We need the rod that carries the hand's pull to the blades, through the middle of a head that turns 180° round it.

Datum: the centre of its seat in the nylon plunger, x back. The plunger is open at the front with a 10.6 mm hole and has a spherical seat of about 5 mm radius that faces forward; behind it a passage 6.5 mm wide opens out backward. 57.5 mm back, a cross pin in the hand lever holds a trapped M5 lock nut, from 0.7 mm before the pin's centre to 5.5 mm behind it. There is 11 mm of room behind that centre. The lever swings, so the rod tilts up to 4°.

Tension reaches 600 N. The distance between seat and cross pin must be adjustable from the front, with a household tool, to set how far the blade tips cross. Damp conditions. 100,000 a year.

The front end has to pull, tilt and let the head turn round it, and a ball does all three. At 10 mm it passes the plunger's front hole and bears on about 46 mm² of nylon: 600 N gives 13 MPa.

The ball is cut flat 1.5 mm ahead of its centre, with a socket 3 mm deep for a 4 mm hexagon key. Turning the rod screws it through the trapped nut, 0.8 mm a turn, and the nut's locking insert keeps the setting.

The shank is 5 mm thick and ends 8 mm behind the cross pin's centre, 2.5 mm past the nut and still inside the room there. The last 16 mm are threaded M5, which covers the nut and the range of setting. At the thread the stress is 600 N / 14.2 mm² = 42 MPa, so plain cold-heading steel C10C is enough and needs no hardening. The ball is headed with its socket, the thread is rolled, and the rod is zinc plated.

The model, in CadQuery:

```python
"""Pull rod. Its ball turns in the plunger; a key through the plunger's nose sets how far the shut tips cross.

Drawn with the ball's centre at the origin and z back along the rod. BALL_X and CROSS are places in the whole tool:
x runs back from the face between head and body, and y is the distance from the axis on which the head turns.
"""

from math import cos, dist, radians
import cadquery as cq

BALL_X = -24.5
BALL_R = 5
CROSS = (33, -1)
ROD_D = 5
ROD_TAIL = 8
BALL_FACE, SOCKET_AF, SOCKET_DEPTH = 1.5, 4.08, 3  # for a 4 mm key, 4.02 to 4.095 when plated as in ISO 4762
ROD_L = dist((BALL_X, 0), CROSS)

ball = (
    cq.Workplane("XY")
    .sphere(BALL_R)
    .cut(
        cq.Workplane("XY")
        .box(2 * BALL_R, 2 * BALL_R, BALL_R, centered=(True, True, False))
        .translate((0, 0, -BALL_FACE - BALL_R))
    )
)
rod = (
    cq.Workplane("XY")
    .circle(ROD_D / 2)
    .extrude(ROD_L + ROD_TAIL)
    .faces(">Z")
    .chamfer(0.5)
)
socket = (
    cq.Workplane("XY", origin=(0, 0, -BALL_FACE))
    .polygon(6, SOCKET_AF / cos(radians(30)))
    .extrude(SOCKET_DEPTH)
)

result = ball.union(rod).cut(socket)
```
